A sheet-metal cover closes the outer side of a chain guard. Its inner face must stay exactly 120 mm from the steel plate behind it. At two points an M6 bolt runs through the cover and screws into that plate, and your part keeps the distance there when the bolt is tightened.

The bolt can pull 9 kN. The cover is 1.5 mm sheet with a 6.6 mm hole. The chain runs on both sides of the bolt, no nearer than 45 mm to its axis. The guard comes off whenever the wheel is changed, so the part should stay with the cover and not drop into the mud. Quantity: 120 a year, used outdoors.

Without a solid distance piece the bolt would pull the thin cover inward, so this is a column in compression. I saw it square from S235 round tube, 12.7 mm outside with a 3 mm wall, 120 mm long. One end is welded to the cover, so the two come off together, and the part is powder coated with it.

The 6.7 mm bore lets an M6 bolt through and guides it towards its thread in the plate. The section is 91 mm², so 9 kN presses it with about 98 MPa, less than half of the steel's yield. The radius of 6.35 mm is far inside the 45 mm left by the chain. No drilling or threading is needed, because the thread is in the plate behind.

The model, in build123d:

```python
"""Guard post."""

import math
from collections import namedtuple
from build123d import *

def sin(degrees):
    return math.sin(math.radians(degrees))


def cos(degrees):
    return math.cos(math.radians(degrees))


Section = namedtuple("Section", "kind w h wall")  # w along y, h along z; box corners are two walls in radius
Cut = namedtuple("Cut", "section length start end holes", defaults=(0, 0, ()))  # along x; start and end are bevels
FACES = {"+Y": (0, 1, 0), "-Y": (0, -1, 0), "+Z": (0, 0, 1), "-Z": (0, 0, -1)}
GUARD_DEPTH = 120


def profile(section):
    kind, w, h, wall = section
    with BuildSketch() as sketch:
        if kind == "box":
            RectangleRounded(w, h, 2 * wall)
            RectangleRounded(w - 2 * wall, h - 2 * wall, wall, mode=Mode.SUBTRACT)
        elif kind == "channel":
            Rectangle(w, h, align=(Align.CENTER, Align.MIN))
            with Locations((0, wall)):
                Rectangle(w - 2 * wall, h, align=(Align.CENTER, Align.MIN), mode=Mode.SUBTRACT)
        else:
            Circle(w / 2)
            if wall:
                Circle(w / 2 - wall, mode=Mode.SUBTRACT)
    return sketch.sketch


def mouth(section, bore):
    """Where a bore enters a tube, and how deep it goes."""
    side = Vector(FACES[bore.face])
    width = section.w if side.Y else section.h
    across = Vector(0, 0, bore.across) if side.Y else Vector(0, bore.across, 0)
    at = Vector(bore.x, 0, 0) + across + side * (0 if section.kind == "channel" else width / 2)
    return at, side, (width if bore.through else section.wall) + 2


GUARD_POST = Cut(Section("tube", 12.7, 12.7, 3), GUARD_DEPTH)
cut = GUARD_POST

with BuildPart() as tube:
    with BuildSketch(Plane.YZ.offset(-cut.section.h)):
        add(profile(cut.section))
    extrude(amount=cut.length + 2 * cut.section.h)
    split(bisect_by=Plane((0, 0, 0), z_dir=(cos(cut.start), 0, -sin(cut.start))), keep=Keep.TOP)
    split(bisect_by=Plane((cut.length, 0, 0), z_dir=(cos(cut.end), 0, -sin(cut.end))), keep=Keep.BOTTOM)
    for bore in cut.holes:
        at, side, depth = mouth(cut.section, bore)
        with Locations(Plane(at, z_dir=side)):
            Hole(bore.d / 2, depth)
        if bore.chamfer:
            far = at - side * (cut.section.w if side.Y else cut.section.h)
            with Locations(Plane(at, z_dir=side), Plane(far, z_dir=-side)):
                Cone(bore.d / 2, bore.d / 2 + bore.chamfer, bore.chamfer, align=(Align.CENTER, Align.CENTER, Align.MAX), mode=Mode.SUBTRACT)

result = tube.part
```
